Part wanted: the closure for the bottom of a fork tube on a children's mountain bike. It guides the spring's rod, and both ends of the fork's travel stop against it.

Datum is the tube's lower end. The tube is 29.9 mm outside, threaded M27 x 1 inside for 10 mm, and slides in a leg with a 31 mm bore. A 3 mm air hole in its wall, centred 14 mm up, must stay open. The 12 mm rod runs through on the axis.

With the fork extended, a 20 mm rubber ring on the rod rests on the upper face, 10 mm up, with up to 145 N. At the end of a hard landing a 28.5 mm rubber ring strikes the lower face, 4 mm below the datum, with about 600 N. Our pin spanner has two 3 mm pins 18 mm apart. Yearly need: 2,000.

I turn the plug from 6061-T6 bar and anodise it, since grease and some water reach it.

A head 29 mm across and 4 mm thick seats on the tube's end and still clears the 31 mm leg. The landing's 600 N goes through this seat into the tube, at about 7 MPa, and not through the thread. The thread only has to hold the 145 N that pushes the plug out when the fork extends.

There are 8 mm of M27 x 1 thread, above a 2 mm relief that lets the head seat fully. The plug ends 10 mm up, below the air hole, whose edge starts at 12.5 mm.

The bore is 12.2 mm, which gives the rod 0.1 mm a side, and guides it over the plug's full 14 mm. Two holes in the head are for the spanner. They are 3.2 mm, which gives its 3 mm pins 0.1 mm a side. Holes of 3 mm would leave the pins no clearance, and anodising would narrow them a little more. They are 4 mm deep and don't go through. Threadlocker keeps the plug from working loose.

CAD program (CadQuery, mm):

```python
"""Guide plug."""

import cadquery as cq

PLUG_THREAD = 27
PLUG_L = 10
ROD_D = 12
PLUG_PINS = (-9, 9)
PIN_HOLE = 3.2  # clears the spanner's 3 mm pins
PLUG_HEAD = 4

result = (
    cq.Workplane("XY", origin=(0, 0, -PLUG_HEAD))
    .circle(29 / 2)
    .extrude(PLUG_HEAD)
    .faces(">Z")
    .workplane()
    .circle(25 / 2)
    .extrude(2)
    .faces(">Z")
    .workplane()
    .circle(PLUG_THREAD / 2)
    .extrude(PLUG_L - 2)
    .faces(">Z")
    .workplane()
    .hole(ROD_D + 0.2)
    .faces("<Z")
    .workplane()
    .pushPoints([(x, 0) for x in PLUG_PINS])
    .hole(PIN_HOLE, PLUG_HEAD)  # for a pin spanner
)
```
